Two spring-loaded pins lock a hand truck's platform in its lowered position. One hand must draw both at once, from under the platform.

Interfaces, from the platform's centreline and the pins' common height:
- The pins are parallel, at y = ±226.5. Each shows a plain 10 mm shank, 20 mm long, between its housing's front face and a 16 mm washer.
- Both move 12 mm forward, away from the truck's posts. The springs push back with about 16 N each at full travel.
- The pins must not jam if the pull is off-centre.
- A hard pull at the end of travel can reach 300 N.

Room: the frame's underside is 24 mm above the pins, and nothing may pass y = ±239. The operator's fingers come from the rear side. It gets wet. Make 1,000 a year.

One straight bar across both pins does the job. It is sawn from 6061-T6 flat bar, 20 mm thick to fill the shank between housing and washer, 24 mm high and 476 mm long. The ends are milled to 8 mm corner radii, since they lie near the platform's edge.

The holes are 11 mm on 10 mm shanks. That play lets the bar swivel a little when it is pulled off-centre, so it does not cock the pins.

A slot 100 mm long, 16 mm high and 10 mm deep in the middle of the rear face gives four fingers a hold. It is also the weakest section. A 300 N pull over the 453 mm between pins gives 300 × 453 / 4 = 34 N m, and about 49 MPa there, far below yield.

CAD program (build123d, mm):

```python
"""Lock bar. X runs along the brief's y, Y up and Z to the rear, from the middle of the front face."""

from collections import namedtuple
from build123d import *

HALF_WIDTH = 241.5
POST_W = 30
POST_Y = HALF_WIDTH - POST_W / 2
LOCK_BAR_T, LOCK_BAR_H, LOCK_BAR_L = 20, 24, 476
LOCK_BAR_GRIP = (100, 16, 10)  # a recess for the fingers in the middle of its rear face
Z = Vector(0, 0, 1)
LOW = (Align.CENTER, Align.CENTER, Align.MIN)
Bore = namedtuple("Bore", "at way d depth tap sink ream", defaults=(0, 0, False))
TAP_DRILL = {3: 2.5, 4: 3.3, 5: 4.2, 6: 5, 8: 6.8, 10: 8.5}


def aim(at, way, x=None):
    """The place at a point whose Z runs along way."""
    return Plane(at, x_dir=x, z_dir=way).location


def cut_holes(holes):
    for h in holes:
        with Locations(aim(h.at, h.way)):
            Cylinder((TAP_DRILL[h.d] if h.tap else h.d) / 2, h.depth, align=LOW, mode=Mode.SUBTRACT)
            if h.tap:
                Cylinder(h.d / 2, h.tap, align=LOW, mode=Mode.SUBTRACT)
            if h.sink:
                Cone(h.sink / 2, h.d / 2, (h.sink - h.d) / 2, align=LOW, mode=Mode.SUBTRACT)


LOCK_BAR_HOLES = [Bore((s * POST_Y, 0, LOCK_BAR_T), -Z, 11, LOCK_BAR_T) for s in (-1, 1)]

with BuildPart() as bar:
    with BuildSketch():
        RectangleRounded(LOCK_BAR_L, LOCK_BAR_H, 8)
    extrude(amount=LOCK_BAR_T)
    with BuildSketch(Plane.XY.offset(LOCK_BAR_T)):
        SlotOverall(*LOCK_BAR_GRIP[:2])
    extrude(amount=-LOCK_BAR_GRIP[2], mode=Mode.SUBTRACT)
    cut_holes(LOCK_BAR_HOLES)

result = bar.part
```
